This cap closes one end of an underwater electronics tube at 500 m (5 MPa) and brings 14 cables in. The aluminium tube is 160 mm outside. Its seal bore is 145 mm and 26 deep, and its end face is the datum. That face has four M4 threads on a 152.5 mm circle and a 3 mm dowel on the same circle, at the top.

Each connector has an M12 × 1.5 stud, 12 mm long, and takes a plug up to 20 mm thick that is turned by hand. Inside, two posts with M4 studs, 8 mm long, stand 112 mm apart, with their feet 10 mm inside the datum; an earth wire needs one M4 screw. The cap must come off again after months in salt water. Volume: 20 a year.

Ten connectors stand on a circle of 52 mm radius and four on one of 22 mm. They are at least 30 mm apart, which leaves 10 mm between plugs for fingers.

The floor is 20 mm thick. Under 5 MPa it bends with about 91 MPa, and the edges of the holes see about twice that, against a yield of 276 MPa for 6061-T6. The connector threads are 16 mm deep; the inside threads are blind.

A spigot of 144.9 mm reaches 22 mm into the tube, with two grooves for 3.5 mm O-rings, squeezed by 20%. Behind the floor it is hollowed to 128 mm, 12 deep. That puts the posts' feet at the right depth and saves 0.4 kg.

The flange is 10 mm thick. Besides the four screw holes and the dowel's, it has two M4 threads: screws in them push the cap off its seals. Spigot, grooves and hollow are turned in one setting, and the ports are milled.

CAD program (CadQuery, mm):

```python
"""Front cap. Its outer face is z = 0; the tube's end face, the datum, is at z = -10, and the tube runs on toward -z. The top is at +y."""

import math
import cadquery as cq

SIDES = (1, -1)
CLEAR = {2: 2.4, 3: 3.4, 4: 4.5, 5: 5.5, 6: 6.6, 8: 9}  # ISO 273 clearance holes
FINE = 1.5  # pitch of the connector threads
POD_D = 160
POD_SEAL = 145
POD_PCD = 152.5
POD_SCREWS = 4
CAP_DOWEL = 3
CAP_POCKET_D = 128
CAP_POCKET = 12
CAP_FLANGE = 10
CAP_SPIGOT = 22
CAP_GROOVES = (-13, -22)
CAP_GROOVE_W = 4.8
CAP_GROOVE_D = 139.4
SOCKET_THREAD = 12
SOCKET_TAP = 16
polar = lambda r, angle: (round(r * math.cos(math.radians(angle)), 1), round(r * math.sin(math.radians(angle)), 1))
FRONT_PORTS = [polar(52, 18 + 36 * k) for k in range(10)] + [polar(22, 45 + 90 * k) for k in range(4)]
FRONT_EARTH_AT = (0, 37)
BLIND_TAP = 10
DRAWER_PITCH = 112
DRAWER_STUD = 8


def pair(pitch):
    return [(side * pitch / 2, 0) for side in SIDES]


def circle_of(diameter, count, start=0):
    return [(diameter / 2 * math.cos(a), diameter / 2 * math.sin(a)) for a in (math.radians(start + 360 * k / count) for k in range(count))]


POD_HOLES, DOWEL_AT = circle_of(POD_PCD, POD_SCREWS, 45), (0, POD_PCD / 2)
JACK_HOLES = pair(POD_PCD)  # two M4 x 30 screws in these push a cap off its seals
CAP_T = CAP_FLANGE + CAP_SPIGOT
CAP_LAND = POD_SEAL - 0.1
CAP_OUTSIDE = [(POD_D - 2, 0), (POD_D, -1), (POD_D, -CAP_FLANGE), (CAP_LAND, -CAP_FLANGE),
               *[p for z in CAP_GROOVES for p in ((CAP_LAND, z), (CAP_GROOVE_D, z), (CAP_GROOVE_D, z - CAP_GROOVE_W), (CAP_LAND, z - CAP_GROOVE_W))], (CAP_LAND, 1.5 - CAP_T), (CAP_LAND - 2, -CAP_T)]
POCKET_Z = CAP_POCKET - CAP_T
FRONT_INSIDE = [(0, 0), (0, POCKET_Z), (CAP_POCKET_D, POCKET_Z), (CAP_POCKET_D, 0.5 - CAP_T), (CAP_POCKET_D + 1, -CAP_T)]
DOWEL_HOLE = CAP_DOWEL + 0.4

cap = (
    cq.Workplane("XZ")
    .polyline([(d / 2, z) for d, z in [*CAP_OUTSIDE, *FRONT_INSIDE[::-1]]])
    .close()
    .revolve(360, (0, 0), (0, 1))
)

# connector ports, screw, jack and dowel holes, from the outer face
cap = (
    cap.copyWorkplane(cq.Workplane("XY"))
    .pushPoints(FRONT_PORTS)
    .cboreHole(SOCKET_THREAD - FINE, SOCKET_THREAD, SOCKET_TAP, CAP_T)
    .pushPoints(POD_HOLES)
    .hole(CLEAR[4], CAP_FLANGE)
    .pushPoints(JACK_HOLES)
    .hole(4, CAP_FLANGE)
    .pushPoints([DOWEL_AT])
    .hole(DOWEL_HOLE, CAP_FLANGE)
)

# blind M4 holes for the drawer studs and the earth, from the pocket floor
cap = (
    cap.copyWorkplane(cq.Workplane("XY", origin=(0, 0, POCKET_Z)))
    .pushPoints(pair(DRAWER_PITCH))
    .circle(4 / 2)
    .cutBlind(DRAWER_STUD + 3)
    .pushPoints([FRONT_EARTH_AT])
    .circle(4 / 2)
    .cutBlind(BLIND_TAP)
)

result = cap
```
